- Cuts grass on a spinning disc; three hang on each disc, two discs in a mower.
- Pivot: a 6 mm shoulder, 1.4 mm long, under a 10 mm screw head, 64 mm from the disc's axis. The blade must swing freely and give way to stones.
- The disc turns at 3,200 rpm, in either direction, and its own edge is at 73 mm radius.
- Wanted cutting circle: at least 175 mm in diameter.
- The neighbouring disc's axis is 183.5 mm away and carries the same blades, out of step.
- Wet, acidic grass and some sand. The owner changes blades with a small key.
- 30,000 a year, without spares.

Two circles limit the length. A tip 26 mm beyond the pivot cuts at 90 mm radius. If a blade swings until its corner is outermost, it reaches just over 91 mm with the play in its hole, and two such blades still pass 1.2 mm apart. The corners are rounded by 2 mm to keep that gap.

I blank the blade from 0.76 mm stainless 420, 35 × 18 mm, with a 6.3 mm hole 9 mm from its heel. On the 1.4 mm shoulder that leaves 0.64 mm of free height, so grass juice doesn't glue it fast.

Both long edges are ground at 20° to a 0.1 mm land. The disc can then run either way and wear both edges before a change.

The blade weighs about 3.2 g, so at 3,200 rpm it pulls with 0.0032 × 0.073 × 335² = 26 N. The metal beside the hole sees only a few MPa, and thickness is a matter of stones, not of speed. Hardening to 50 HRC keeps the edge in sandy grass without making so thin a blade brittle.

The part in FreeCAD (millimetres):

```python
"""Blade. Bevelled on both edges, so that the discs cut in either direction.

The origin is the middle of the pivot hole, on the flat underside; +X points to the tip.
"""

import math
import FreeCAD as App
import Part
from FreeCAD import Vector

BLADE = (35, 18, 0.76, 9)  # length, width, thickness, hole to heel

BLADE_HOLE, BLADE_LAND, BLADE_BEVEL = 6.3, 0.1, 20

length, width, thick, heel = BLADE
run = (thick - BLADE_LAND) / math.tan(math.radians(BLADE_BEVEL))

blade = Part.makeBox(length, width, thick, Vector(-heel, -width / 2, 0))
blade = blade.makeFillet(2, [e for e in blade.Edges if e.BoundBox.ZLength > thick / 2])
blade = blade.cut(Part.makeCylinder(BLADE_HOLE / 2, thick + 2, Vector(0, 0, -1)))

half = [(width / 2 + run, 2 * BLADE_LAND - thick), (width / 2 - 2 * run, 2 * thick - BLADE_LAND)]
section = [Vector(-heel - 1, y, z) for y, z in half + [(-y, z) for y, z in reversed(half)]]
bevels = Part.Face(Part.makePolygon(section + section[:1])).extrude(Vector(length + 2, 0, 0))

result = blade.common(bevels).removeSplitter()
Part.show(result)
```
